Pool robots sink too hard without help, so this one gets a float on each side, high in the flooded body. Each must lift at least 0.8 N in fresh water, down to 3 m. Two per robot, 40,000 a year.

Datum is the seat above the float, midway between two pegs that point down. The pegs are 50 mm apart along the robot and 28 long, and taper from 4.3 mm at the seat to 3.7 at the tip. A gusset 45 mm ahead of the datum and a column 44 mm behind it leave 89 mm of free length. Sideways there are 17 mm inward and 22 outward, but the outer wall curves in and leaves only 16 at the column. Below the seat you have 50 mm at the datum; the floor rises forward and leaves 43 at the gusset. It's pushed on from below during assembly and must stay there when the robot is shaken or turned over.

0.8 N takes about 82 cm³ of displaced water, plus the float's own weight. A block of 82 x 30 x 42 mm fits the room on all sides and holds 95 cm³. In closed-cell foam of 0.05 g/cm³ it lifts 90 g, or 0.88 N. An open foam would fill up. How much volume the foam loses at 3 m still has to be tested, as the margin is only a tenth.

Two blind holes, 31 mm deep, take the 28 mm pegs. At the seat they are about 0.35 mm narrower than the pegs, so the foam grips by itself and needs neither glue nor screws.

The block is expanded in a closed mould, which gives it a skin and the finished holes in one step; cutting from sheet would open the outer cells and add drilling. The sides taper by 1.5 degrees for release, and the lower edge is rounded by 4 mm.

The part in FreeCAD (millimetres):

```python
"""Side float, drawn upside down: z = 0 is its seat, and z points down in the robot. x runs along the robot."""

import math
import FreeCAD as App
import Part
from FreeCAD import Vector

DRAFT = 0.6
FLOAT_PEGS = 50
PEG_D = 4
SIDE_FLOAT = (82, 30, 42)


def tan(degrees):
    return math.tan(math.radians(degrees))


def post(x, y, root, tip, d, draft=DRAFT):
    """A drafted round boss or core along z, d across at its tip."""
    h = abs(tip - root)
    return Part.makeCone(d / 2 + h * tan(draft), d / 2, h, Vector(x, y, root), Vector(0, 0, tip - root))


size = SIDE_FLOAT
length, width, height = size
corner = 8
inset = height * tan(1.5)
cx, cy = length / 2 - corner, width / 2 - corner

# Two drafted slabs make a cross, and a quarter cone fills each corner
long_profile = Part.makePolygon([
    Vector(-cx, -width / 2, 0),
    Vector(-cx, width / 2, 0),
    Vector(-cx, width / 2 - inset, height),
    Vector(-cx, -width / 2 + inset, height),
    Vector(-cx, -width / 2, 0),
])
cross_profile = Part.makePolygon([
    Vector(-length / 2, -cy, 0),
    Vector(length / 2, -cy, 0),
    Vector(length / 2 - inset, -cy, height),
    Vector(-length / 2 + inset, -cy, height),
    Vector(-length / 2, -cy, 0),
])
long_slab = Part.Face(long_profile).extrude(Vector(2 * cx, 0, 0))
cross_slab = Part.Face(cross_profile).extrude(Vector(0, 2 * cy, 0))

corners = []
for x, y, angle in ((cx, cy, 0), (-cx, cy, 90), (-cx, -cy, 180), (cx, -cy, 270)):
    cone = Part.makeCone(corner, corner - inset, height, Vector(x, y, 0), Vector(0, 0, 1), 90)
    cone.rotate(Vector(x, y, 0), Vector(0, 0, 1), angle)
    corners.append(cone)

block = long_slab.multiFuse([cross_slab] + corners).removeSplitter()
block = block.makeFillet(4, [e for e in block.Edges if e.CenterOfMass.z > height - 0.001])
block = block.cut([post(x, 0, 0, 31, PEG_D - 0.7) for x in (-FLOAT_PEGS / 2, FLOAT_PEGS / 2)])

result = block
Part.show(result)
```
